Turns a coolant valve on a control panel and shows its setting. Heights count from the panel's front face.

- Stem: 8 mm, with two flats 5.5 mm apart from 9.2 mm up to its end at 17 mm. The flats face left and right when the valve is set to "up". An M3 thread, 8 mm deep, is in its end.
- Valve neck: 12.5 mm across, ending at 9 mm. Its upper half is cut away down to 6 mm, and the handle must use this step to stop at "up" and at "left", a quarter turn anticlockwise.
- Panel nut: 21 mm across flats, top at 5 mm.
- Torque: up to 2 N m, by one hand, often oily.
- The setting must be clear from a standing position.
- The next handle is 112 mm away.
- 4,000 a year.

It needs a grip, a pointer, a keyed socket and a stop in one small piece. Zinc die casting gives all four without machining, and zinc is strong enough for the stop. The handle is cored from below to 2 mm walls, has 2 degrees of draft outside and in the hollow and 1 degree in the socket, and is powder coated with the socket masked.

A 9 mm wide wing crosses a 24 mm hub. It is 46 mm long, but its ends are round, and the straight sides that the fingers push on end 37 mm apart, so 2 N m needs a finger force of 2 / 0.037 = 54 N at each end. Upright or level, it shows the setting.

The socket is 6 mm wide at its mouth and narrows with draft, so it slides over the 5.5 mm flats with some play. An M3 screw, sunk in the top, holds the handle on.

The stop is a quarter ring round the stem that reaches down to 6.3 mm, 0.3 mm above the step's floor. In the half circle cut from the neck, a quarter ring has 90 degrees left to swing.

The part in FreeCAD (millimetres):

```python
"""Handle, set to "up", which is +Y. z = 0 lies 14 mm behind the panel's front face."""

import math

import FreeCAD as App
import Part
from FreeCAD import Vector

CLEAR = {3: 3.4, 4: 5, 6: 7.5}
STOP_D = 12.5
STOP_Z = 20
NECK_TOP = 23
STEM_D = 8
STEM_TOP = 31
STEM_FLATS = 5.5
FLATS_Z = NECK_TOP + 0.2
HUB_D, WING_W, POINTER, TAIL, HANDLE_LOW, HANDLE_TOP = 24, 9, 24.5, 21.5, 22, 38
WALL = 2
ROOT_R = 0.6


def outline(inset, z):
    """The handle's outline at height z, moved inwards by inset."""
    hub_r = HUB_D / 2 - inset
    wing_r = WING_W / 2 - inset
    blend_r = 9 + inset
    pointer_y = POINTER - WING_W / 2
    tail_y = TAIL - WING_W / 2

    # where the blends between hub and wings touch the wing and the hub
    blend_x = wing_r + blend_r
    blend_y = math.sqrt((hub_r + blend_r) ** 2 - blend_x**2)
    hub_x = blend_x * hub_r / (hub_r + blend_r)
    hub_y = blend_y * hub_r / (hub_r + blend_r)

    # halfway along the blends
    half = math.atan2(blend_y, blend_x) / 2
    mid_x = blend_x - blend_r * math.cos(half)
    mid_y = blend_y - blend_r * math.sin(half)

    def line(*points):
        return Part.LineSegment(*[Vector(x, y, z) for x, y in points]).toShape()

    def arc(*points):
        return Part.Arc(*[Vector(x, y, z) for x, y in points]).toShape()

    return Part.Wire([
        line((-wing_r, pointer_y), (-wing_r, blend_y)),
        arc((-wing_r, blend_y), (-mid_x, mid_y), (-hub_x, hub_y)),
        arc((-hub_x, hub_y), (-hub_r, 0), (-hub_x, -hub_y)),
        arc((-hub_x, -hub_y), (-mid_x, -mid_y), (-wing_r, -blend_y)),
        line((-wing_r, -blend_y), (-wing_r, -tail_y)),
        arc((-wing_r, -tail_y), (0, -tail_y - wing_r), (wing_r, -tail_y)),
        line((wing_r, -tail_y), (wing_r, -blend_y)),
        arc((wing_r, -blend_y), (mid_x, -mid_y), (hub_x, -hub_y)),
        arc((hub_x, -hub_y), (hub_r, 0), (hub_x, hub_y)),
        arc((hub_x, hub_y), (mid_x, mid_y), (wing_r, blend_y)),
        line((wing_r, blend_y), (wing_r, pointer_y)),
        arc((wing_r, pointer_y), (0, pointer_y + wing_r), (-wing_r, pointer_y)),
    ])


def handle_form(inset):
    """The handle's outside, or the hollow that lies inset within it."""
    top = HANDLE_TOP - inset
    draft = (top - HANDLE_LOW) * math.tan(math.radians(2))
    form = Part.makeLoft(
        [outline(inset, HANDLE_LOW), outline(inset + draft, top)], True, True
    )
    top_edges = [e for e in form.Edges if e.BoundBox.ZMin > top - 0.1]
    return form.makeFillet(0.6 if inset else 1.5, top_edges)


hub = Part.makeCone(
    STOP_D / 2, STOP_D / 2 + 0.4, HANDLE_TOP - FLATS_Z - 1, Vector(0, 0, FLATS_Z)
)
handle = handle_form(0).cut(handle_form(WALL)).fuse(hub).removeSplitter()
root = [
    e for e in handle.Edges
    if e.isClosed() and STEM_TOP < e.CenterOfMass.z < HANDLE_TOP
]
handle = handle.makeFillet(ROOT_R, root)

# stop lug
lug_low = Vector(0, 0, STOP_Z + 0.3)
lug_h = FLATS_Z - lug_low.z
lug = Part.makeCylinder(STOP_D / 2, lug_h, lug_low, Vector(0, 0, 1), 90).cut(
    Part.makeCylinder(STEM_D / 2 + 0.3, lug_h, lug_low)
)
handle = handle.fuse(lug).removeSplitter()

# socket for the stem's flats
socket_r = STEM_D / 2 + 0.25
socket_x = (STEM_FLATS + 0.5) / 2
draft = (STEM_TOP - FLATS_Z) * math.tan(math.radians(1))
flats = Part.Face(Part.makePolygon([
    Vector(-socket_x, -HUB_D / 2, FLATS_Z),
    Vector(socket_x, -HUB_D / 2, FLATS_Z),
    Vector(socket_x - draft, -HUB_D / 2, STEM_TOP),
    Vector(-socket_x + draft, -HUB_D / 2, STEM_TOP),
    Vector(-socket_x, -HUB_D / 2, FLATS_Z),
])).extrude(Vector(0, HUB_D, 0))
socket = Part.makeCone(
    socket_r, socket_r - draft, STEM_TOP - FLATS_Z, Vector(0, 0, FLATS_Z)
).common(flats)
handle = handle.cut(socket)

hole = Part.makeCylinder(CLEAR[3] / 2, HANDLE_TOP - STOP_Z, Vector(0, 0, STOP_Z))
head = Part.makeCone(
    3, 3.2, HANDLE_TOP - STEM_TOP - WALL, Vector(0, 0, STEM_TOP + WALL)
)
result = handle.cut(hole).cut(head).removeSplitter()
Part.show(result)
```
